- Stirs fertiliser and seed above the outlet of a drone's spreader, so that they don't bridge.
- Datum: the drive shaft's axis, upright; z = 0 is the shoulder that the part rests on, 8 mm above the floor.
- Shaft: an 8 mm square, 7.8 mm high, then an M6 thread for a washer and nut.
- Outlet windows in the floor lie between radius 28 and 64. The round wall is at radius 68.6, and the ends of four M4 screws stand out of it to radius 66.9, 5 mm above the datum; leave at least 10 mm so that granules don't wedge.
- Speed 110 rpm. When jammed, the drive gives 20 N m, which may all land on one tip.
- Abrasive, corrosive granules, often damp.
- 2,000 a year.

A flat bar with a square hole does the job, and laser cutting makes it complete from 8 mm plate, hole included. I take 304 stainless because fertiliser attacks plain steel and the granules would soon scour off a coating.

At 8 mm the plate stands 0.2 mm above the shaft's square, so the nut clamps the bar and not the shaft. Hot-rolled plate can come 0.3 mm thin, though, and the nut would then stop on the square and leave the bar loose. The order must therefore ask for plate at least 7.9 mm thick. The hole is 8.2 mm with 1 mm corner radii.

The bar reaches radius 54. That sweeps most of the outlet windows and leaves 14.6 mm to the wall and 12.9 mm to the screw ends.

A jam puts 20 N m / 0.054 m = 370 N on one tip. The arm therefore widens from 5 mm at the tip to 12 mm near the hub. Bending stays below 80 MPa all along it, against a yield of about 205. Round the square the bar is 21 mm wide, which leaves 6.4 mm on each side of the hole. Tumbling takes off the sharp edges.

The part in build123d (millimetres):

```python
"""Agitator. A steel bar on a square; it bears the gearmotor's whole 20 N m."""

import math
from build123d import *

AGITATOR_R = 54
AGITATOR_T = 8
AGITATOR_SQUARE = 8
Z = Vector(0, 0, 1)


def mirrored(half):
    """A closed outline from its half on one side of the x axis."""
    return half + [(x, -y, *r) for x, y, *r in reversed(half) if y]


def outline(points, r=0, inset=0, z=0):
    """A closed sketch through points (x, y) or (x, y, corner radius), drawn inward by inset."""
    if sum(a[0] * b[1] - a[1] * b[0] for a, b in zip(points, points[1:] + points[:1])) < 0:
        points = points[::-1]
    spots, turns = [Vector(p[0], p[1], z) for p in points], []
    for k, spot in enumerate(spots):
        a, b = (spot - spots[k - 1]).normalized(), (spots[(k + 1) % len(spots)] - spot).normalized()
        angle = math.atan2(a.cross(b).Z, a.dot(b))
        corner = spot + Z.cross(a + b) * (inset / (1 + a.dot(b)))
        radius = points[k][2] if len(points[k]) > 2 else r
        if radius:
            radius = max(radius - inset * math.copysign(1, angle), 0.3)
            reach = radius * math.tan(abs(angle) / 2)
            turns.append((corner - a * reach, corner + (b - a).normalized() * radius * (1 / math.cos(angle / 2) - 1), corner + b * reach))
        else:
            turns.append((corner,))
    edges = []
    for turn, following in zip(turns, turns[1:] + turns[:1]):
        if len(turn) == 3:
            edges.append(Edge.make_three_point_arc(*turn))
        if (following[0] - turn[-1]).length > 1e-5:
            edges.append(Edge.make_line(turn[-1], following[0]))
    return Wire(edges)


def mirrored_about_z(half):
    return half + [(-x, z, *r) for x, z, *r in reversed(half)]


with BuildPart() as agitator:
    with BuildSketch():
        add(Face(outline(mirrored(mirrored_about_z([(AGITATOR_R, 2.5, 2), (14, 6, 8), (7, 10.5, 6)])))))
        RectangleRounded(AGITATOR_SQUARE + 0.2, AGITATOR_SQUARE + 0.2, 1, mode=Mode.SUBTRACT)
    extrude(amount=AGITATOR_T)

result = agitator.part
```
